Inside a wind turbine's head, three brushes turn round fixed slip rings and pass on the generator's current. We need the part that carries and guides them, 20,000 a year.

Distances are from the rings' axis, heights from the middle ring.
- Rings: 30 mm across, at a 12 mm pitch.
- Brushes: 12 mm across, 8 mm along the axis, 12 mm long, with 4 mm to wear. Behind each is a spring 8 mm long, pressing with 2.9 N.
- Behind each spring, at 35 mm, a metal terminal 9 mm wide, held by two M4 screws 24 mm apart.
- Housing: two bosses with M4 threads, 92 mm apart, level with the middle ring, faces at 16.5 mm.
- The generator's rotor spins from 51 mm outwards. Three silicone leads, 4.6 mm thick, come past it from above and must be kept off rotor and rings.

Each phase carries 30 A in steady braking and 50 A for seconds. Live parts stay 3 mm apart. Copper nearby reaches 120 °C.

Guiding, insulating and carrying the brushes can all be done by one moulding. PBT-GF30 keeps its shape near 120 °C copper, and the V0 grade doesn't feed a fire if a contact overheats.

The back lies on the housing's bosses, 1.5 mm off the rings, and the terminals' seats stand 18.5 mm in front of it. Each box is 12.2 × 8.2 mm at the ring end, so the brush slides there with 0.2 mm of play. After 4 mm of wear 6.5 mm of the brush is still guided. Walls of about 3.5 mm or more part the boxes.

Screws cut straight into plastic would loosen with heat, so six M4 inserts are moulded in. Their bosses stand 0.5 mm above the boxes, and the terminals bear on them alone. The bosses are cored from the back.

A ribbed bridge reaches the two housing screws. On an arm above it is a 10 mm eye for the leads: three of 4.6 mm need 9.9 mm. They are pushed in one by one through a 3.8 mm slit, too narrow for them to slip out.

CAD program (FreeCAD, mm):

```python
"""Brush holder. Three brush boxes on a bridge that spans the housing.

Its back is z = 0, 16.5 mm from the rings' axis. z points away from the rings, and y up from the middle ring."""

import math

import FreeCAD as App
import Part
from FreeCAD import Vector

PHASES = "UVW"
RINGS = len(PHASES)
RING_D = 30
RING_W = 9
SPACER_T = 3
RING_PITCH = RING_W + SPACER_T
BRUSH_W = 12
BRUSH_T = 8
BRUSH_L = 12
SPRING_L = 8
TERMINAL_PITCH = 24
HOLDER_PITCH, HOLDER_T, HOLDER_HOLE, BRIDGE_W, TERMINAL_BOSS_D = 92, 3.5, 4.5, 11, 10
HOLDER_PLATE, BRUSH_BOXES, BRIDGE_RIB, BRUSH_PLAY = (38, 41), (17.5, 38), (78, 2.6, 4), 0.2
HOLDER_CORNER, HOLDER_BLEND = 2, 0.6
INSERT_D, INSERT_L = 5, 8  # knurled M4 inserts, moulded in
EYE_X, EYE_Y, EYE_D, EYE_WALL, EYE_ARM = 38, 34, 10, 3.2, 12  # the eye that keeps the stator leads off rotor and rings
EYE_SLIT, EYE_LIP = 3.8, 1  # the leads are pushed in sideways, one by one
HOLDER_S = RING_D / 2 + 1.5
TERMINAL_S = RING_D / 2 + BRUSH_L + SPRING_L


def outline(arcs, inset=0, z=0):
    """A wire of tangent arcs (x, y, radius, start, end) and the lines between them, moved in by inset.

    It runs counterclockwise; the arcs that run clockwise are its hollow corners."""
    points = []
    for x, y, radius, start, end in arcs:
        r = radius - inset if end > start else radius + inset
        angles = [math.radians(a) for a in (start, (start + end) / 2, end)]
        points.append([Vector(x + r * math.cos(a), y + r * math.sin(a), z) for a in angles])
    edges = []
    for arc, following in zip(points, points[1:] + points[:1]):
        edges.append(Part.Arc(*arc).toShape())
        if arc[2].distanceToPoint(following[0]) > 1e-6:
            edges.append(Part.LineSegment(arc[2], following[0]).toShape())
    return Part.Wire(edges)


def drafted(arcs, height, taper):
    """A solid that stands on z = 0 and narrows by taper degrees on each side."""
    inset = height * math.tan(math.radians(taper))
    return Part.makeLoft([outline(arcs), outline(arcs, inset, height)], True, True)


def rectangle(length, width, y, z):
    """A wire around (0, y, z)."""
    u, v = length / 2, width / 2
    return Part.makePolygon([Vector(a, y + b, z) for a, b in ((-u, -v), (u, -v), (u, v), (-u, v), (-u, -v))])


def ring_places():
    return [(i - (RINGS - 1) / 2) * RING_PITCH for i in range(RINGS)]


def terminal_screws():
    return [Vector(x, y, 0) for x in (-TERMINAL_PITCH / 2, TERMINAL_PITCH / 2) for y in ring_places()]


def boss_hollow():
    """Cores a terminal boss out from the holder's back up to its insert"""
    return Part.makeCone(INSERT_D / 2, INSERT_D / 2 - 0.2, TERMINAL_S - HOLDER_S - INSERT_L)


def make_insert():
    r, groove, start = INSERT_D / 2, (INSERT_D - 0.5) / 2, -INSERT_L / 2 - 0.5
    corners = [(0, -INSERT_L), (r, -INSERT_L), (r, start), (groove, start),
               (groove, start + 1), (r, start + 1), (r, 0), (0, 0), (0, -INSERT_L)]
    profile = Part.Face(Part.makePolygon([Vector(u, 0, v) for u, v in corners]))
    return profile.revolve(Vector(0, 0, 0), Vector(0, 0, 1), 360)


depth, terminal_insert, hollow = TERMINAL_S - HOLDER_S, make_insert(), boss_hollow()

# plate, with its hollow corners rounded
c = HOLDER_CORNER
end_x, bridge = HOLDER_PITCH / 2, BRIDGE_W / 2
side, corner_y = HOLDER_PLATE[0] / 2, HOLDER_PLATE[1] / 2 - 5
corner_x = side - 5
eye_r, arm = EYE_D / 2 + EYE_WALL, EYE_ARM / 2
neck = math.sqrt((eye_r + c) ** 2 - (arm + c) ** 2)
turn = math.degrees(math.atan2(neck, arm + c))
plate = drafted([
    (end_x, 0, bridge, -90, 90),
    (EYE_X + arm + c, bridge + c, c, -90, -180),
    (EYE_X + arm + c, EYE_Y - neck, c, 180, 180 - turn),
    (EYE_X, EYE_Y, eye_r, -turn, 180 + turn),
    (EYE_X - arm - c, EYE_Y - neck, c, turn, 0),
    (EYE_X - arm - c, bridge + c, c, 0, -90),
    (side + c, bridge + c, c, -90, -180),
    (corner_x, corner_y, 5, 0, 90),
    (-corner_x, corner_y, 5, 90, 180),
    (-side - c, bridge + c, c, 0, -90),
    (-end_x, 0, bridge, 90, 270),
    (-side - c, -bridge - c, c, 90, 0),
    (-corner_x, -corner_y, 5, 180, 270),
    (corner_x, -corner_y, 5, 270, 360),
    (side + c, -bridge - c, c, 180, 90),
], HOLDER_T, 1)

rib_r = BRIDGE_RIB[1] / 2
rib_x = BRIDGE_RIB[0] / 2 - rib_r
rib = drafted([(rib_x, 0, rib_r, -90, 90), (-rib_x, 0, rib_r, 90, 270)], HOLDER_T + BRIDGE_RIB[2], 1)

box_x, box_y = BRUSH_BOXES[0] / 2 - 2, BRUSH_BOXES[1] / 2 - 2
boxes = drafted([
    (box_x, box_y, 2, 0, 90),
    (-box_x, box_y, 2, 90, 180),
    (-box_x, -box_y, 2, 180, 270),
    (box_x, -box_y, 2, 270, 360),
], depth - 0.5, 1)

bosses = [Part.makeCone(TERMINAL_BOSS_D / 2, TERMINAL_BOSS_D / 2 - 0.3, depth, p) for p in terminal_screws()]
holder = plate.multiFuse([rib, boxes] + bosses).removeSplitter()

# the roots on the plate, and the upright corners where the bosses meet boxes and rib
top = [f for f in holder.Faces if f.BoundBox.ZLength < 1e-3 and abs(f.CenterOfMass.z - HOLDER_T) < 1e-3][0]
roots = [e for w in top.Wires if not w.isSame(top.OuterWire) for e in w.Edges]
uprights = [
    e for e in holder.Edges
    if e.BoundBox.ZLength > 1 and e.BoundBox.ZMin > HOLDER_T - 0.1 and type(e.Curve) is not Part.Line
    and any(math.hypot(e.CenterOfMass.x - p.x, e.CenterOfMass.y - p.y) < TERMINAL_BOSS_D / 2 for p in terminal_screws())
]
holder = holder.makeFillet(HOLDER_BLEND, roots + uprights)

for p in terminal_screws():
    holder = holder.cut(hollow.translated(p))
    holder = holder.cut(terminal_insert.translated(p + Vector(0, 0, depth)))

grow = 2 * depth * math.tan(math.radians(0.5))
length, width = BRUSH_W + BRUSH_PLAY, BRUSH_T + BRUSH_PLAY
for y in ring_places():
    sections = [rectangle(length, width, y, 0), rectangle(length + grow, width + grow, y, depth)]
    holder = holder.cut(Part.makeLoft(sections, True, True))

for x in (-HOLDER_PITCH / 2, HOLDER_PITCH / 2):
    holder = holder.cut(Part.makeCylinder(HOLDER_HOLE / 2, HOLDER_T, Vector(x, 0, 0)))

# eye, open through a slit with rounded lips
lip_x = EYE_SLIT / 2 + EYE_LIP
lip_y = math.sqrt((EYE_D / 2 + EYE_LIP) ** 2 - lip_x ** 2)
turn = math.degrees(math.atan2(lip_y, lip_x))
eye = drafted([
    (EYE_X, EYE_Y, EYE_D / 2, 180 - turn, 360 + turn),
    (EYE_X + lip_x, EYE_Y + lip_y, EYE_LIP, 180 + turn, 180),
    (EYE_X, EYE_Y + EYE_D, EYE_SLIT / 2, 0, 180),
    (EYE_X - lip_x, EYE_Y + lip_y, EYE_LIP, 0, -turn),
], HOLDER_T, -1)
holder = holder.cut(eye)

result = holder
Part.show(result)
```
